Two of these rods keep the tool plate of an air cylinder from turning, so we need 40,000 a year, shared among the rod lengths for all its strokes. Measure from the front end, z rearward.

The first 3 mm sit in a 6.1 mm pocket in the plate, where an M3 screw enters the rod by 6.1 mm. The rod slides in an oil-filled sintered bush, 6.0 mm bore and 20 mm long. The bush's front is at z = 10 with the cylinder retracted and at z = 45.4 with it extended; the rod must fill it at both. At full pressure a soft stop gives up to 1 mm more, where slightly less hold will do. Behind the bush is a 6.5 mm hole, which opens at the housing's rear face, z = 74.5 when retracted. The rod must stay inside it.

Worst side loads, extended: 11.5 N at the plate's rear face, 42.4 mm ahead of the bush, and 9.8 N at 52.4 mm. The rod must be held against turning while its screw is tightened, with the cylinder retracted. It can then be reached through the rear hole, or from the side in the 7 mm gap between plate and housing. Air is indoor and may be damp.

The extended position sets the length. The bush then ends at z = 65.4, so the rod is 66 mm long, which leaves 0.3 mm of full diameter past the bush before the end chamfer. Retracted, it stops 8.5 mm inside the housing.

Side loads add up to 11.5 × 42.4 + 9.8 × 52.4 = 1,000 N mm at the bush mouth. On a 5.94 mm section that is 49 MPa, well within stainless 304, which also stands damp air. Bright bar is turned and ground to 5.94 mm, then hard-chromed by 10 microns against wear. That leaves 0.04 mm of play in the bush.

The front has an M3 thread 8 mm deep, with a countersunk mouth. Gripping the ground surface with pliers would spoil it. Flats for a thin spanner in the gap would hold the rod too, but they must be milled and deburred right beside the length that runs in the bush. A socket leaves the ground surface whole and is cut on the lathe, so the rear end has a broached hexagon, 3.05 mm across flats and 3 mm deep, for a long 3 mm key. The pilot goes deeper than the hexagon to take the broach's chips.

The part in build123d (millimetres):

```python
"""Guide rod."""

from math import radians, tan
from build123d import *

STROKE = 35
LEAD_IN = 0.3  # chamfer on the rod's ends and at the mouths of its holes
DRILL_POINT = 118
PLATE_GAP = 7  # to the body, retracted
POCKET_DEPTH = 3
GUIDE_D = 6
GUIDE_GROUND_D = GUIDE_D - 0.06  # 10 microns of hard chrome leave 0.04 of play in the bush
BUSH_L = 20
GUIDE_L = POCKET_DEPTH + PLATE_GAP + STROKE + BUSH_L + 1  # still fills the bush at full stroke
GUIDE_THREAD = dict(d=3, pitch=0.5, depth=8, core=2.5, drilled=9.5)
GUIDE_SOCKET = dict(flats=3.05, depth=3, core=3.1, drilled=4)
UP = (Align.CENTER, Align.CENTER, Align.MIN)


def drill_point(d):
    """Length of a twist drill's point."""
    return d / 2 / tan(radians(DRILL_POINT / 2))


def tapped_hole(d, pitch, depth, core, drilled):
    """Half section of a blind, countersunk thread in the face z = 0."""
    with BuildSketch(Plane.XZ, mode=Mode.PRIVATE) as hole:
        Polygon((0, 0), (d / 2 + LEAD_IN, 0), (d / 2, LEAD_IN), (d / 2, depth), (core / 2, depth),
                (core / 2, drilled), (0, drilled + drill_point(core)), align=None)
    return hole.sketch


with BuildPart() as rod:
    Cylinder(GUIDE_GROUND_D / 2, GUIDE_L, align=UP)
    chamfer(rod.edges().filter_by(GeomType.CIRCLE), LEAD_IN)
    revolve(tapped_hole(**GUIDE_THREAD), Axis.Z, mode=Mode.SUBTRACT)
    # Key socket: a countersunk pilot with room for the chips, and the hexagon
    core, floor = GUIDE_SOCKET["core"], GUIDE_L - GUIDE_SOCKET["drilled"]
    with BuildSketch(Plane.XZ):
        Polygon((0, floor - drill_point(core)), (core / 2, floor), (core / 2, GUIDE_L - LEAD_IN),
                (core / 2 + LEAD_IN, GUIDE_L), (0, GUIDE_L), align=None)
    revolve(axis=Axis.Z, mode=Mode.SUBTRACT)
    with BuildSketch(Plane.XY.offset(GUIDE_L)):
        RegularPolygon(GUIDE_SOCKET["flats"] / 2, 6, major_radius=False)
    extrude(amount=-GUIDE_SOCKET["depth"], mode=Mode.SUBTRACT)

result = rod.part
```
